Background: the base of a mini steering servo, closing the room that holds its circuit board.

Sizes in mm from the centre of the base, z up:
- Meets the middle case at z = 7.6, on a rim of 31.24 × 16.14.
- Four legs of the middle case reach in, down to z = 3.9. Their outer faces are at x = ±12.05 and y = ±6.97; they should set the cover sideways.
- Board 28.4 × 13.2 × 0.8, corners cut 2.1 clear of the screws' axes, underside at z = 2.9, hung from above. Catch it if it is pushed down, and leave 1.6 under it for components.
- Four 1.6 screws at (±13.85, ±6.3) come from below. Their heads, 2.8 across and 0.85 high, must seat at z = 1.3 and stay above the base.
- A soft lead bush leaves through the -x wall. Its neck is 5.0 wide, and its lower side is to be pressed up to z = 5.75.

Make 50,000 a year, for -10 to 50 °C.

A tray with a straight pull suits moulding, in PA6-GF30 with walls of 1.05 mm and a floor of 1.1.

The screws decide the corners. Each runs up a solid column with a 1.8 mm hole, so clamping squeezes the column and not the thin wall. Outside, a notch 1.3 mm deep keeps the head 0.45 inside the base.

The columns and walls also guide the legs, with 0.05 mm of play. Round each column a ledge, 1.0 mm wide, stops at z = 2.7. That is 0.2 under the board, so the board hangs free but is caught if something pushes it. The floor leaves 1.8 mm for components.

The notch for the lead bush is open to the rim, 5.0 wide and down to z = 5.75, so the bush drops in and is squeezed as the case closes. The rim's inner edge has a 0.3 mm chamfer to lead the legs in.

CAD program (FreeCAD, mm):

```python
"""Bottom cover."""

import FreeCAD as App
import Part
from FreeCAD import Vector
from math import radians, tan

LENGTH, WIDTH, CORNER_R, EDGE_R = 31.5, 16.4, 0.7, 0.35
DRAFT = 0.5
LOWER_SEAM = 7.6
WALL, FLOOR, ROOT_R = 1.05, 1.1, 0.3
SCREW_X, SCREW_Y, COLUMN_R = 13.85, 6.3, 1.75
SCREW_HOLE = 1.8
NOTCH_R, NOTCH_DEPTH = 1.65, 1.3
LEDGE_W = 1.0
LEAD_IN = 0.3
EAR_Z = 22.3
BOARD_Z = 2.9
BOARD_PLAY = 0.2  # the board hangs on the motor's tabs, this far from the ledges under it and the legs over it
LEAD_Z = 6.9
NECK_W = 5.0
NECK_H = 2.6
NECK_SEAT_H = NECK_H - 0.3  # the closed case squeezes the neck's walls by a fifth, onto the lead


def drawn_in(z):
    """How far draft has drawn the outer wall in from its widest line, under the ears."""
    return abs(z - EAR_Z) * tan(radians(DRAFT))


def corners():
    return [(x, y) for x in (-1, 1) for y in (-1, 1)]


def rounded_rectangle(length, width, radius, center):
    x, y = length / 2 - radius, width / 2 - radius
    arcs = [
        Part.makeCircle(radius, center + Vector(i * x, j * y, 0), Vector(0, 0, 1), angle, angle + 90)
        for i, j, angle in ((1, 1, 0), (-1, 1, 90), (-1, -1, 180), (1, -1, 270))
    ]
    edges = []
    for arc, following in zip(arcs, arcs[1:] + arcs[:1]):
        start = arc.valueAt(arc.LastParameter)
        end = following.valueAt(following.FirstParameter)
        edges += [arc, Part.makeLine(start, end)]
    return Part.Wire(edges)


def case_outline(z):
    inset = drawn_in(z)
    return rounded_rectangle(LENGTH - 2 * inset, WIDTH - 2 * inset, CORNER_R - inset, Vector(0, 0, z))


def corner_blocks(sections):
    """Four blocks that fill the corners, rounded about the case screws, through pairs of height and radius."""
    blocks = []
    for i, j in corners():
        wires = [
            rounded_rectangle(2 * (radius + 2), 2 * (radius + 2), radius,
                              Vector(i * (SCREW_X + 2), j * (SCREW_Y + 2), z))
            for z, radius in sections
        ]
        blocks.append(Part.makeLoft(wires, True, True))
    return blocks


def room_outline(z, inset=0.0):
    """The inside of the case at a height, before the screw columns."""
    wall = drawn_in(z) + WALL + inset
    x, y = LENGTH / 2 - wall, WIDTH / 2 - wall
    return Part.makePolygon([Vector(-x, -y, z), Vector(x, -y, z), Vector(x, y, z), Vector(-x, y, z), Vector(-x, -y, z)])


def column_radius(z):
    return COLUMN_R + drawn_in(z) - drawn_in(LOWER_SEAM)


def long_edges(shape, z):
    """The long straight edges at a height, between the corners."""
    return [e for e in shape.Edges if abs(e.BoundBox.ZMin - z) < 1e-3 and abs(e.BoundBox.ZMax - z) < 1e-3 and e.Length > 6]


cover = Part.makeLoft([case_outline(0), case_outline(LOWER_SEAM)], True, True)

# corner notches that sink the screw heads
notch_draft = tan(radians(2 * DRAFT))
cover = cover.cut(corner_blocks([(0, NOTCH_R), (NOTCH_DEPTH, NOTCH_R - NOTCH_DEPTH * notch_draft)]))
cover = cover.makeFillet(EDGE_R, long_edges(cover, 0))

# room, with a lead-in at the seam and a ledge for the board round each column
lead_z = LOWER_SEAM - LEAD_IN
room = Part.makeLoft([room_outline(FLOOR), room_outline(lead_z), room_outline(LOWER_SEAM, -LEAD_IN)], True, True)
room = room.cut(corner_blocks([
    (FLOOR, column_radius(FLOOR)),
    (lead_z, column_radius(lead_z)),
    (LOWER_SEAM, COLUMN_R - LEAD_IN),
]))
room = room.makeFillet(ROOT_R, long_edges(room, FLOOR))
ledge_top = BOARD_Z - BOARD_PLAY
ledge_r = COLUMN_R + LEDGE_W
room = room.cut(corner_blocks([(FLOOR, ledge_r), (ledge_top, ledge_r - (ledge_top - FLOOR) * notch_draft)]))
cover = cover.cut(room)

holes = [Part.makeCylinder(SCREW_HOLE / 2, LOWER_SEAM, Vector(i * SCREW_X, j * SCREW_Y, 0)) for i, j in corners()]
cover = cover.cut(holes)

# lower part of the grommet's notch
neck = Part.makeBox(3 * WALL, NECK_W, NECK_SEAT_H,
                    Vector(-LENGTH / 2 - 1.5 * WALL, -NECK_W / 2, LEAD_Z - NECK_SEAT_H / 2))
cover = cover.cut(neck)

result = cover
Part.show(result)
```
